- Keeps cables off a fast hollow shaft that turns round them.
- Rear end: bonded into a fixed socket, 38.1 mm bore and 3 mm deep, whose floor is the datum.
- Front end: runs in a plastic bush with a 38.3 mm bore, from 109.1 mm to its floor at 112 mm. The bush turns slowly with the output.
- Between them the shaft has a 39 mm bore and turns at up to 3,630 rpm; the tube must never touch it.
- Inside: two cable bundles, each 12 mm across, which twist by 170° each way.
- The cables may lean on the tube with 50 N.
- 200 a year.

The space between cables and shaft is thin, so a drawn stainless tube does the job with a saw cut, broken edges and a check of its outside. It is 38 mm outside, which leaves 0.5 mm to the shaft all round, and 36 mm inside. Stock tube can be 0.1 to 0.2 mm over size, but the rear socket leaves only 0.1 mm, so any tube over 38.05 mm is turned down to 38 mm for 3 mm at each end. The two bundles need 24 mm side by side, so they can twist freely.

A 1 mm wall is stiff enough. With 50 N in the middle of a 110 mm span, the tube bends by 50 × 110³ / (48 × 193,000 × 19,900) = 0.0004 mm. The bush's 0.15 mm of play on each side is also well inside the 0.5 mm gap.

The length is 111.5 mm. The tube bottoms in the rear socket and stops 0.5 mm short of the bush's floor, so the turning bush never pushes on it. Stainless steel needs no coating that cables could wear off.

The part in CadQuery (millimetres):

```python
"""Waist guard tube."""

import cadquery as cq

flange = 10
gear_length = 42
bore = 39
tube_wall = 1
stack = 20
winding = 5
brake_length = 18
CORE_FRONT = -1
CAP_HEIGHT = 10
BUSH_SOCKET = 3

gear_face = flange + gear_length
core_rear = CORE_FRONT - stack
frame_rear = core_rear - winding - 2
brake_rear = frame_rear - brake_length
rear = brake_rear - CAP_HEIGHT
tube_od = bore - 1
tube_length = gear_face + BUSH_SOCKET - 0.5 - (rear - 1)

tube = (
    cq.Workplane("XY")
    .circle(tube_od / 2)
    .circle(tube_od / 2 - tube_wall)
    .extrude(tube_length)
    .edges("%CIRCLE")
    .chamfer(0.1)
)

result = tube
```
